Design the lower half of a pool robot's dry housing, for 4 m of water. Datum: mid-plane x = 0, y tailward, z from the tread.

Contents:

- pump motor, 62 mm can at (0, 88), down to z 43, with a 79 mm end cap from z 133 up;
- steering motor, 37 mm, at (60, 72), down to z 54;
- drive motor, 36 mm, along x at y 136.4, z 109.1, from x 11 to 110, screwed to a 3 mm bulkhead (x 110 to 113) that slides in from above;
- board, 54 x 104 mm, centred at (-67, 101.5), z 96, with four screw holes 45 x 94 mm apart;
- silica gel packet, 16 x 44 mm, on the main floor at (97, 80).

A cover carrying the first two closes it at z 144.

The 12 mm drive shaft leaves through a 28 mm hole in the tub's right wall; its pinion starts at x 164.5 and brings 250 N. Use a 6801 bearing and a 12 x 22 x 7 seal.

Tub: inner walls x ±144.5; floor z 18.8, with screw holes at x -20 and 67, y 64 and 108. The brush housing is a cylinder of 51.3 mm radius round y 177, z 37. Basket guides end at y 37.5 and z 79. The basket is lifted out past the box; its rim ends at y 24, the lugs at its foot at y 27. The unit is lowered in from above.

PP-GF30 takes up hardly any water and is stiff enough for a sealing flange. The box is injection moulded with 3 mm walls.

The brush housing decides its shape. The main floor lies at z 85, and its rounded rear edge clears the housing by about 1 mm. Only the two upright motors need more depth, so a sump under them goes down to z 30 and stops a little over 2 mm in front of the housing. Four feet carry it on the tub's floor.

The drive shaft leaves through a snout that ends at x 162, with bearing and seal side by side close to the pinion. A slide forms it, and the bearing's seat is bored afterwards, because moulding alone won't hold that fit. The box ends at x -109 on the left, which leaves room to lower it beside its place and then slide the snout through the wall.

The flange has 16 screw bosses and a groove 4 mm wide and 2.25 mm deep; a 3 mm O-ring is squeezed there by a quarter.

CAD program (build123d, mm):

```python
"""Motor box."""

import math
from build123d import *

DRAFT = 0.7
SMALL, MIDDLE, LARGE = 2.9, 3.5, 4.2  # thread-forming screws
PILOT = {SMALL: 2.3, MIDDLE: 2.8, LARGE: 3.3}
BOSS = {SMALL: 6.3, MIDDLE: 7.4, LARGE: 8.8}
PITCH = 10.25  # of the teeth of the robot's tracks; the lines from here to DRIVE work out the drive shaft's place
NOSE_TEETH, TAIL_TEETH, TRACK_TEETH = 20, 40, 94
NOSE_R, TAIL_R = NOSE_TEETH * PITCH / math.tau, TAIL_TEETH * PITCH / math.tau
BELT = 2.5
TREAD = 3.1
WEDGE = 0.1  # half the angle between the two runs, in radians
for _ in range(9):
    RUN = (TRACK_TEETH * PITCH - math.pi * (NOSE_R + TAIL_R)) / 2 - WEDGE * (TAIL_R - NOSE_R)
    WEDGE = math.atan((TAIL_R - NOSE_R) / RUN)
NOSE = (-174, NOSE_R + BELT / 2 + TREAD)  # y, z of the axles
TAIL = (NOSE[0] + RUN, TAIL_R + BELT / 2 + TREAD)
MODULE = 2
PINION_TEETH = 12
RING_TEETH = 54
MESH = MODULE * (RING_TEETH - PINION_TEETH) / 2
DRIVE_ANGLE, BRUSH_ANGLE = 110, -math.degrees(math.asin((TAIL[1] - NOSE[1]) / MESH))
DRIVE, BRUSH = [(TAIL[0] + MESH * math.cos(math.radians(a)), TAIL[1] + MESH * math.sin(math.radians(a))) for a in (DRIVE_ANGLE, BRUSH_ANGLE)]
FLOOR_Z = 16
TUB_WALL = 2.8
BOX_X, BOX_Y, BOX_R, BOX_Z, BOX_TOP, BOX_WALL, FLANGE = (-100, 135), (42, 161), 12, 85, 144, 3, 9
SUMP_X, SUMP_Y, SUMP_Z = (-37.5, 85), (48.5, 124.5), 30
BOX_FEET = [(x, y) for x in (-20, 67) for y in (64, 108)]
FLANGE_T, SCREW_OUT = 4.4, 5.1
BOX_SCREWS = [*((x, y) for x in BOX_X for y in BOX_Y), *((x, y) for x in (-53, -6, 41, 88) for y in (BOX_Y[0] - SCREW_OUT, BOX_Y[1] + SCREW_OUT)),
              *((x, y) for x in (BOX_X[0] - SCREW_OUT, BOX_X[1] + SCREW_OUT) for y in (80, 116))]
GROOVE = (4, 2.25)
GROOVE_OUT = 0.2
BULKHEAD_X, SNOUT_D, SNOUT_END, BEARING_X, BEARING_D, BEARING_W = 110, 27.6, 162, 149, 21, 5
BOARD_AT = (-67, 101.5, 96)
BOARD_HOLES = [(x, y) for x in (-22.5, 22.5) for y in (-47, 47)]
PACKET, PACKET_AT = (16, 44), (97, 80)  # the desiccant, as it lies squeezed in its pocket


def tan(degrees):
    return math.tan(math.radians(degrees))


class Post(BasePartObject):
    """A round post or core that narrows from d by its draft; a negative height hangs down."""

    def __init__(self, d, height, draft=DRAFT, mode=Mode.ADD):
        plane = Plane.XY if height > 0 else Plane.XY.reverse()
        end = d / 2 - abs(height) * tan(draft)
        super().__init__(Solid.make_cone(d / 2, end, abs(height), plane) if draft else Solid.make_cylinder(d / 2, abs(height), plane), mode=mode)


class Pilot(Post):
    """The cored hole for a thread-forming screw, from its mouth."""

    def __init__(self, screw, depth, mode=Mode.SUBTRACT):
        super().__init__(PILOT[screw], depth, 0.6, mode)


def oblong(width, length, radius, z):
    wire = Wire.make_rect(width, length)
    return (wire.fillet_2d(radius, wire.vertices()) if radius > 0 else wire).moved(Pos(0, 0, z))


class Pad(BasePartObject):
    """A block or rib with rounded corners that narrows by its draft; a negative height hangs down."""

    def __init__(self, width, length, height, radius=0, draft=DRAFT, mode=Mode.ADD):
        less = abs(height) * tan(draft)
        ends = oblong(width, length, radius, 0), oblong(width - 2 * less, length - 2 * less, radius and max(radius - less, 0.2), height)
        super().__init__(Solid.make_loft(ends, ruled=True), mode=mode)


class Turned(BasePartObject):
    """A profile of (radius, z), revolved about z."""

    def __init__(self, *profile, mode=Mode.ADD):
        super().__init__(Solid.revolve(Face(Wire.make_polygon([(r, 0, z) for r, z in profile])), 360, Axis.Z), mode=mode)


def box_plan(xs, ys, grown, z):
    return oblong(xs[1] - xs[0] + 2 * grown, ys[1] - ys[0] + 2 * grown, max(BOX_R + grown, 1), z).moved(Pos(sum(xs) / 2, sum(ys) / 2))


def box_body(xs, ys, grown, z0, z1, draft=DRAFT):
    """A tray that has its plan at the box's top, and narrows below by its draft."""
    return Solid.make_loft([box_plan(xs, ys, grown - (BOX_TOP - z) * tan(draft), z) for z in (z0, z1)], ruled=True)


def box_slab(grown, z0, z1):
    return Solid.extrude(Face(box_plan(BOX_X, BOX_Y, grown, z0)), (0, 0, z1 - z0))


def drive_axis(x):
    """On the drive shaft, with z pointing out of the box and x up."""
    return Plane((x, *DRIVE), x_dir=(0, 0, 1), z_dir=(1, 0, 0)).location


floor, (bx, by, bz) = BOX_Z + BOX_WALL, BOARD_AT
outer, inner = box_body(BOX_X, BOX_Y, 0, BOX_Z, BOX_TOP), box_body(BOX_X, BOX_Y, -BOX_WALL, floor, BOX_TOP)
groove = box_slab(GROOVE_OUT + GROOVE[0] / 2, BOX_TOP - GROOVE[1], BOX_TOP) - box_slab(GROOVE_OUT - GROOVE[0] / 2, BOX_TOP - GROOVE[1], BOX_TOP)
with BuildPart() as box:
    add(outer.fillet(5, outer.edges().group_by(Axis.Z)[0]))
    add([box_slab(FLANGE, BOX_TOP - FLANGE_T, BOX_TOP), box_body(SUMP_X, SUMP_Y, 0, SUMP_Z, floor - 1)])
    with Locations(*((x, y, BOX_TOP - 1) for x, y in BOX_SCREWS)):
        Post(BOSS[MIDDLE], -11)
    with Locations(*((x, y, SUMP_Z) for x, y in BOX_FEET)):
        Post(BOSS[LARGE], FLOOR_Z + TUB_WALL - SUMP_Z)
    with Locations(drive_axis(BOX_X[1] - 2)):
        Post(SNOUT_D, SNOUT_END - BOX_X[1] + 2, 0.55)
    add([inner.fillet(2, inner.edges().group_by(Axis.Z)[0]), box_body(SUMP_X, SUMP_Y, -BOX_WALL, SUMP_Z + BOX_WALL, floor + 1), groove], mode=Mode.SUBTRACT)
    with Locations(*((BULKHEAD_X + 1.5 + dx, y, floor - 1) for dx in (-2.6, 2.6) for y in (BOX_Y[0] + 4, BOX_Y[1] - 4))):  # grooves for the bulkhead
        Pad(2.1, 4, 22, draft=0.55)
    with Locations((*PACKET_AT, floor)):
        Pad(PACKET[0] + 3.6, PACKET[1] + 3.6, 6, 3.8)
        Pad(PACKET[0] - 0.16, PACKET[1] - 0.16, 6, 2, -0.55, mode=Mode.SUBTRACT)
    with Locations(*((bx + x, by + y, bz) for x, y in BOARD_HOLES)):
        Post(BOSS[SMALL], floor - 0.5 - bz, -DRAFT)
        Pilot(SMALL, floor - 0.5 - bz)
    with Locations(*((x, y, BOX_TOP) for x, y in BOX_SCREWS)):
        Pilot(MIDDLE, -13)
    with Locations(*((x, y, FLOOR_Z + TUB_WALL) for x, y in BOX_FEET)):
        Pilot(LARGE, 12)
    with Locations(drive_axis(BEARING_X)):  # seats of a 6801 bearing and a 12 x 22 x 7 seal
        mouth = SNOUT_END - BEARING_X
        Turned((0, -19), (9.55, -19), (9.75, 0), (BEARING_D / 2 - 0.01, 0), (BEARING_D / 2 - 0.01, BEARING_W), (11, BEARING_W + 0.5), (11, mouth - 0.5), (11.3, mouth), (0, mouth), mode=Mode.SUBTRACT)

result = box.part
```
